Each pole of our 160 A breaker is a closed cassette, 19 mm wide, split at its mid-plane. Design the right half. It must contain a 25 kA arc and release the gas at the upper and lower ends. Depths are from the mounting plate, heights from the case's lower end.

- Room in the case: depth 2.5 up, heights 17.5 to 112.5. Between heights 50 and 101 the cover's stops end it at depth 38.4, and the toggle's cradle reaches back to depth 35.8 at height 70.3. Ribs back the sides at heights 50 and 108.5. Links pass 10.1 mm from the mid-plane.
- Rotor: axis at depth 21, height 76; drum 25 × 16.2 mm, journals 6 mm. Coupling pins of 3 mm, 9.4 mm from the axis, swing 35°.
- Arc chutes, 15.4 mm wide: depths 6.4 to 21.8 at heights 94.8 to 106; depths 20.2 to 35.6 at heights 46 to 57.2.
- Conductors: 14 × 2.5 mm straps; at height 32 a heater, 14 × 2 mm.
- Trip bar: 5 mm, depth 52, height 28, laid in from the front.
- Magnet yoke: 15.5 mm wide, 8 mm high, depths 16.9 to 26.2, middle at height 24.4. Its flap, 15.5 mm wide, hinges at depth 31.6, height 30.2, and swings 23°.
- Iron blocks, 9 mm high, 14 mm wide, 4 mm thick: depth 28, height 98; depth 14, height 54.
- Vent screens, 15.2 × 14 × 1 mm: depth 14, height 108.1; depth 28, height 43.9.
- Two frame pins in 4.5 mm sleeves cross the middle cassette: depth 7.8, height 66.2; depth 34.2, height 85.8.
- Left half: lips 1.2 mm thick and 4.5 mm long cross the seam.

Three a breaker: 600,000 a year.

An arc burns inside this shell, so it is glass-filled polyester, BMC, which does not melt. A weighed charge is pressed in a heated mould. Every chamber, groove and hole runs square to the mid-plane, so one core forms them all; only the seats of the rivet heads, in the outer face, are left to the mould's other half.

The shell is 9.5 mm deep. Arc chambers go 5.5 mm in and leave 4 mm walls. Strap grooves go 7.2 mm in, which gives a 14 mm strap 0.2 mm a side. The chute pockets leave only 1.6 mm of wall; the case's ribs back the lower one and lie just above the upper one.

The drum turns with 0.3 mm round it. Only 1.2 mm of wall is left at its end, so a boss rises to 10 mm and gives the journal 1.7 mm of bearing, still 0.1 mm clear of the links. Curved slots let the coupling pins through.

Rebates 4.7 mm deep take the left half's lips, so gas finds no straight slit through the seam there. Four 2.5 mm rivets close the cassette, with their heads sunk flush. The trip bar's bearing is a slot open to the front.

The part in CadQuery (millimetres):

```python
"""Right shell."""

from math import acos, atan2, cos, degrees, radians, sin, sqrt, tan
import cadquery as cq

BOTH, DRAFT = (-1, 1), 0.5


def polar(r, angle):
    return cq.Vector(r * cos(radians(angle)), r * sin(radians(angle)))


def heading(a, b):
    return degrees(atan2(b.y - a.y, b.x - a.x))


def meet(a, ra, b, rb):
    """The point ra from a and rb from b, left of the line from a to b."""
    span = (b - a).Length
    return a + polar(ra, heading(a, b) + degrees(acos((span**2 + ra**2 - rb**2) / (2 * span * ra))))


HEIGHT = 130
WALL = 2
FLOOR = 2.5
BAY = 17.5
TOP = HEIGHT - BAY
SEAM_END = 44.3
SEAM_HIGH = 54
DECK = 65
PAD_FACE = 24.5
PAD_END = 3.5
ROTOR = cq.Vector(21, 76)
SHELL, SHELL_FRONT, CHAMBER, GROOVE, PARTITION = 9.5, 38.3, 5.5, 7.2, (35.5, 38)
SHELL_EDGE = [(FLOOR, BAY), (SEAM_HIGH, BAY), (SEAM_HIGH, 32.1), (48.7, 32.5), (48.7, PARTITION[1]), (SHELL_FRONT, PARTITION[1]),
              (SHELL_FRONT, 57.4), (37.7, 60), (37.4, 63.8), (35.5, 68.2), (35.5, 71.2), (SHELL_FRONT, 78), (SHELL_FRONT, 103),
              (SEAM_END, 106), (SEAM_END, TOP), (FLOOR, TOP)]
LAP_T, LAP_DEEP, LAP_PLAY = 1.2, 4.5, 0.1
LAPS = [((34, SEAM_HIGH), (PARTITION[1] - LAP_T, 81)), ((0, 5), (73, TOP - 2))]  # in front of one arc chamber, behind the other
DRUM_R = 12.5
DRUM_HALF = 8.1
JOURNAL_D = 6
JOURNAL_END = 10
OPEN = 29
ROD_CIRCLE = 9.4
ROD_ANGLE = 60
ROD_D = 3
BRIDGE_STOP = -14.2
TIP_T = 1.25
TIP_R = 20.5
STRAP_T, STRAP_R, STRAP_WIDE, TAIL_WIDE, TAIL_Z = 2.5, 2, 14, 10, 46.5
STRAP_PLAY, SEAT_PLAY = 0.3, 0.08  # the straps lie free in their grooves; short seats locate them by their thickness
LOOP_IN, LOOP_OUT, LOOP_BACK, LOOP_END = 2 * TIP_T + STRAP_T / 2, 12.75, 14.25, 27
LOOP = [cq.Vector(LOOP_IN, LOOP_END), cq.Vector(LOOP_IN, LOOP_BACK), cq.Vector(LOOP_OUT, LOOP_BACK)]
PAD_MID, RISER_Z = PAD_FACE - STRAP_T / 2, 109.75
HEATER_T, HEATER_R, HEATER_Z, HEATER_SEAT, HEATER_WIDE = 2, 1.6, 32, (14.2, 17.8), (28.8, 36)  # as wide as the straps between these heights
HEATER_BEND = HEATER_R + HEATER_T / 2  # both copper laps run up to its bends
HEATER_LAP = (20.5, HEATER_Z - HEATER_BEND)
FOOT, HEATER_TOP = ROTOR.x - LOOP_OUT + (STRAP_T + HEATER_T) / 2, PAD_MID - (STRAP_T + HEATER_T) / 2
LINE_PATH = [*[ROTOR + p for p in LOOP], (ROTOR.x + LOOP_OUT, RISER_Z), (PAD_MID, RISER_Z), (PAD_MID, HEIGHT - PAD_END)]
LOAD_PATH = [*[ROTOR - p for p in LOOP], (ROTOR.x - LOOP_OUT, HEATER_Z + HEATER_BEND)]
HEATER_PATH = [(FOOT, 44), (FOOT, HEATER_Z), (HEATER_TOP, HEATER_Z), (HEATER_TOP, HEATER_LAP[0])]
IRON, IRON_AT = (9, STRAP_WIDE, 4), (LOOP_IN + STRAP_T / 2 + 2, 22)
PLATE_SPAN = (20, 25, 30)
HOLDER_HALF = 7.7
HOLDER_SPAN = (-14.6, 0.8)
HOLDER_TOE = 18.8
SCREEN, SCREEN_AT = (15.2, STRAP_WIDE, 1), (-7, 32.1)
RIVETS, RIVET_D, RIVET_GRIP = [(13, 24), (33.8, 40.4), (6.4, 81), (40, 108.7)], 2.5, 16
CRADLE = cq.Vector(40, 70.3)
APEX = cq.Vector(58.7, 63)
UPPER_LINK = 17.3
LOWER_LINK = 26.3
UPPER_EYE = 8
CHEEK_X = 13.8
SPACER_D = 5
SLEEVE = (4.5, 0.25, 2 * CHEEK_X - 0.2)
ROD = ROTOR - polar(ROD_CIRCLE, ROD_ANGLE + OPEN)
KNEE_ON = meet(APEX, UPPER_LINK, CRADLE, (UPPER_EYE + SPACER_D) / 2)  # nearly straight, on the cradle pin's spacers
CLOSE = (heading(ROTOR, ROD) - heading(ROTOR, meet(KNEE_ON, LOWER_LINK, ROTOR, ROD_CIRCLE))) % 360
CASSETTE_PINS = [ROTOR + cq.Vector(13.2, 9.8) * s for s in BOTH]
BAR = cq.Vector(52, 28)
BAR_D = 5
BEARING_R = BAR_D / 2 + 0.15
SETTING_R = 9.6
MAGNET_WIDE = 8
MAGNET_Z = 24.4
MAGNET_HALF = 7.75
MAGNET_SPAN = (16.9, 26.2)
FLAP = cq.Vector(31.6, 30.2)
FLAP_T = 2
FLAP_SWING = 23
FLAP_SEAT = 4.2
FLAP_PATH = [(8.6, 0), (-4.7, 0), cq.Vector(-4.7, 0) + polar(11, FLAP_SWING - 90)]  # it runs free for half its swing, then strikes the bar
FLAP_SPRING = (0.5, 4, 9)


def left(v):
    return cq.Vector(-v.y, v.x)


def outline(points, radii=None, z=0, inset=0):
    """A polygon's wire at height z, set in all round. Rounded corners keep their centres."""
    points = [cq.Vector(p) for p in points]
    following = points[1:] + points[:1]
    way = 1 if sum(p.cross(q).z for p, q in zip(points, following)) > 0 else -1
    path = cq.Workplane("XY", origin=(0, 0, z))
    for i, (p, r) in enumerate(zip(points, radii or [0] * len(points))):
        a, b = (p - points[i - 1]).normalized(), (following[i] - p).normalized()
        bend, flat = a.cross(b).z, 1 + a.dot(b)
        p = p + left(a + b) * (way * inset / flat)
        if r:
            r -= inset if bend * way > 0 else -inset
        start = p - a * (r * abs(bend) / flat)
        path = path.lineTo(start.x, start.y) if i else path.moveTo(start.x, start.y)
        if r:
            end = p + b * (r * abs(bend) / flat)
            middle = p + (b - a).normalized() * (r * (sqrt(2 / flat) - 1))
            path = path.threePointArc((middle.x, middle.y), (end.x, end.y))
    return path.close().val()


def drafted(points, z, radii=None, draft=DRAFT, inset=0):
    """A solid on an outline from z[0] to z[1], narrowing by the draft."""
    narrowing = abs(z[1] - z[0]) * tan(radians(draft))
    ends = [outline(points, radii, z[0], inset), outline(points, radii, z[1], inset + narrowing)]
    return cq.Workplane(obj=cq.Solid.makeLoft(ends, True))


def band(path, t, r, high, play=0):
    """A strip on edge, t thick, bent along a path with inside radius r; with play, the groove for it."""
    path, t, r = [cq.Vector(p) for p in path], t + 2 * play, r - play
    ways = [(b - a).normalized() for a, b in zip(path, path[1:])]
    path = [path[0] - ways[0] * play, *path[1:-1], path[-1] + ways[-1] * play]
    points, radii = [], []
    for s in BOTH:
        for p, a, b in list(zip(path, ways[:1] + ways, ways + ways[-1:]))[::-s]:
            turn = a.cross(b).z * s
            points.append(p + left(a + b) * (s * t / 2 / (1 + a.dot(b))))
            radii.append(0 if abs(turn) < 1e-9 else r if turn > 0 else r + t)
    return drafted(points, (0, high), radii)


def block(x, y, z):
    (x0, x1), (y0, y1) = sorted(x), sorted(y)
    return drafted([(x0, y0), (x1, y0), (x1, y1), (x0, y1)], z)


def peg(at, d, high, draft=DRAFT):
    return cq.Workplane(obj=cq.Solid.makeCone(d / 2, d / 2 - high * tan(radians(draft)), high, cq.Vector(at)))


def box(x, y, z):
    (x0, x1), (y0, y1), (z0, z1) = sorted(x), sorted(y), sorted(z)
    return cq.Workplane("XY").box(x1 - x0, y1 - y0, z1 - z0, centered=False).translate((x0, y0, z0))


def rod(at, d, z):
    at = cq.Vector(at)
    return cq.Workplane("XY", origin=(at.x, at.y, z[0])).circle(d / 2).extrude(z[1] - z[0])


def pm(half, centre=0):
    return centre - half, centre + half


def rod_slot(wide, high):
    first, last = ROD_ANGLE + OPEN - CLOSE, ROD_ANGLE + OPEN
    middle = (first + last) / 2
    inner, outer = pm(wide / 2, ROD_CIRCLE)
    start = polar(outer, first)
    return (
        cq.Workplane("XY")
        .moveTo(start.x, start.y)
        .threePointArc(polar(outer, middle), polar(outer, last))
        .threePointArc(polar(ROD_CIRCLE, last) + polar(wide / 2, last + 90), polar(inner, last))
        .threePointArc(polar(inner, middle), polar(inner, first))
        .threePointArc(polar(ROD_CIRCLE, first) + polar(wide / 2, first - 90), start)
        .close()
        .extrude(high)
    )


def twice(tool):
    """A tool drawn from the rotor's axis, on both sides of it."""
    tool = tool.translate(ROTOR)
    return tool.union(tool.rotate(ROTOR, ROTOR + cq.Vector(0, 0, 1), 180))


def shell_hollow():
    """Arc chambers and trip unit carrier in one moulding"""
    p = peg(ROTOR, 2 * DRUM_R + 0.6, DRUM_HALF + 0.2, draft=1)
    p = p.union(rod(ROTOR, JOURNAL_D + 0.2, (0, JOURNAL_END)))
    for path in (LINE_PATH, LOAD_PATH):
        p = p.union(band(path, STRAP_T, STRAP_R, GROOVE, STRAP_PLAY))
    p = p.union(band(HEATER_PATH, HEATER_T, HEATER_R, CHAMBER, STRAP_PLAY))
    p = p.union(band([(FOOT, HEATER_WIDE[1]), *HEATER_PATH[1:3], (HEATER_TOP, MAGNET_Z)], HEATER_T, HEATER_R, GROOVE, STRAP_PLAY))
    p = p.cut(box(HEATER_SEAT, pm(HEATER_T, HEATER_Z), (CHAMBER, GROOVE)))
    p = p.union(box(HEATER_SEAT, pm(HEATER_T / 2 + SEAT_PLAY, HEATER_Z), (0, GROOVE)))
    p = p.union(block((HEATER_SEAT[0] - STRAP_PLAY, HEATER_TOP), (HEATER_LAP[1] - 2, PARTITION[0] + 0.2), (0, 4.2)))  # room for the bimetal's rivets
    p = p.union(block(pm(STRAP_T / 2 + SEAT_PLAY + 0.05, PAD_MID), (BAY - 1, HEATER_LAP[1]), (0, TAIL_WIDE / 2 + 0.2)))

    back = HOLDER_SPAN[0] - 0.2
    p = p.union(twice(drafted(
        [(1, 10), (1, 16.6), (4, 16.6), (6, LOOP_BACK), (10.5, LOOP_BACK), (LOOP_OUT, 17), (LOOP_OUT, 31), (9, 34.5),
         (-9.8, 34.5), (-11.6, 33), (back, 33), (back, 21), (BRIDGE_STOP, 20), (BRIDGE_STOP, 16.5), (-13.6, 11.3), (-9.6, 4.4)],
        (0, CHAMBER))))
    p = p.union(twice(rod_slot(ROD_D + 0.7, SHELL)))
    p = p.union(twice(block((back, HOLDER_SPAN[1] + 0.2), (HOLDER_TOE - 0.2, PLATE_SPAN[2] + 0.2), (0, HOLDER_HALF + 0.2))))
    p = p.union(twice(box(pm(SCREEN[0] / 2 + 0.15, SCREEN_AT[0]), pm(SCREEN[2] / 2 + 0.2, SCREEN_AT[1]), (0, GROOVE))))
    p = p.union(twice(box(pm(IRON[2] / 2 + SEAT_PLAY, IRON_AT[0]), pm(IRON[0] / 2 + 0.2, IRON_AT[1]), (0, GROOVE))))
    p = p.cut(twice(box((2, 2 * TIP_T - SEAT_PLAY), pm(2.5, TIP_R), (CHAMBER, GROOVE))))

    # gas way from the lower chute: round the conductor and behind the heater
    p = p.union(block((8, 30.6), (38.5, 43), (0, CHAMBER)))
    p = p.union(drafted([(3.9, BAY - 1), (8, BAY - 1), (8, 38.5), (17, 38.5), (17, TAIL_Z - 0.3), (3.9, TAIL_Z - 0.3)], (0, HOLDER_HALF)))
    p = p.union(block((6.5, 12), (TOP - 4, TOP + 1), (0, CHAMBER)))  # the upper chute's outlet

    # room of the trip unit
    p = p.union(drafted(
        [(PAD_MID, BAY + WALL), (31, BAY + WALL), (31, 22.4), (39.4, 22.4), (39.4, BAY + WALL), (SEAM_HIGH + 1, BAY + WALL),
         (SEAM_HIGH + 1, PARTITION[0]), (FOOT, PARTITION[0]), (12.5, HEATER_Z), (19, HEATER_Z), (HEATER_TOP, 30),
         (HEATER_TOP, 22)],
        (0, CHAMBER)))
    back, poles = MAGNET_SPAN
    p = p.union(block((back - 0.1, poles + 0.1), pm(MAGNET_WIDE / 2 + 0.15, MAGNET_Z), (0, MAGNET_HALF + 0.2)))
    rest = FLAP + cq.Vector(FLAP_PATH[1]) + polar(FLAP_T / 2, FLAP_SWING)  # the open flap lies on this wall
    low, high = [rest + polar(r, FLAP_SWING - 90) for r in (12.4, 1)]
    p = p.union(
        cq.Workplane("XY")
        .polyline([(poles, low.y), (low.x, low.y), (high.x, high.y), (poles, high.y)])
        .close()
        .extrude(MAGNET_HALF + 0.2)
    )
    p = p.union(rod(FLAP, 3.8, (0, MAGNET_HALF + 0.2)))
    p = p.union(box(pm(2.2, FLAP.x + FLAP_SEAT), (FLAP.y - FLAP_T / 2 - FLAP_SPRING[2], FLAP.y), (0, 2.2)))
    # the bar's bearing, open to the front
    y0, y1 = pm(BEARING_R, BAR.y)
    p = p.union(drafted([(DECK, y0), (DECK, y1), (BAR.x - BEARING_R, y1), (BAR.x - BEARING_R, y0)],
                        (CHAMBER, SHELL), [0, 0, BEARING_R - 0.05, BEARING_R - 0.05]))
    p = p.union(box(pm(2.4, BAR.x - SETTING_R), (BAY - 1, BAY + WALL + 1), (0, 2)))  # way for the driver from the terminal bay of the closed case
    for at in CASSETTE_PINS:
        p = p.union(peg(at, SLEEVE[0] + 0.3, SHELL))
    for at in RIVETS:
        p = p.union(peg(at, RIVET_D + 0.25, RIVET_GRIP / 2))
    return p


def shell_laps(play=0):
    """The left shell's lips, which lap the seam; with play, the right shell's rebates for them."""
    z = (0, -LAP_DEEP - 2 * play)
    inside = drafted(SHELL_EDGE, z, draft=-DRAFT, inset=LAP_T + play)
    first, second = [block((x0 - play, x1 + play), (y0 - play, y1 + play), z).cut(inside) for (x0, x1), (y0, y1) in LAPS]
    return first.union(second)


def half_shell():
    p = drafted(SHELL_EDGE, (0, SHELL))
    p = p.union(rod(ROTOR, JOURNAL_D + 5, (SHELL, JOURNAL_END)))
    p = p.cut(shell_hollow())
    for at in RIVETS:
        p = p.cut(rod(at, 2 * RIVET_D, (RIVET_GRIP / 2, SHELL)))
    return p


result = half_shell().mirror("XY").cut(shell_laps(LAP_PLAY))
```
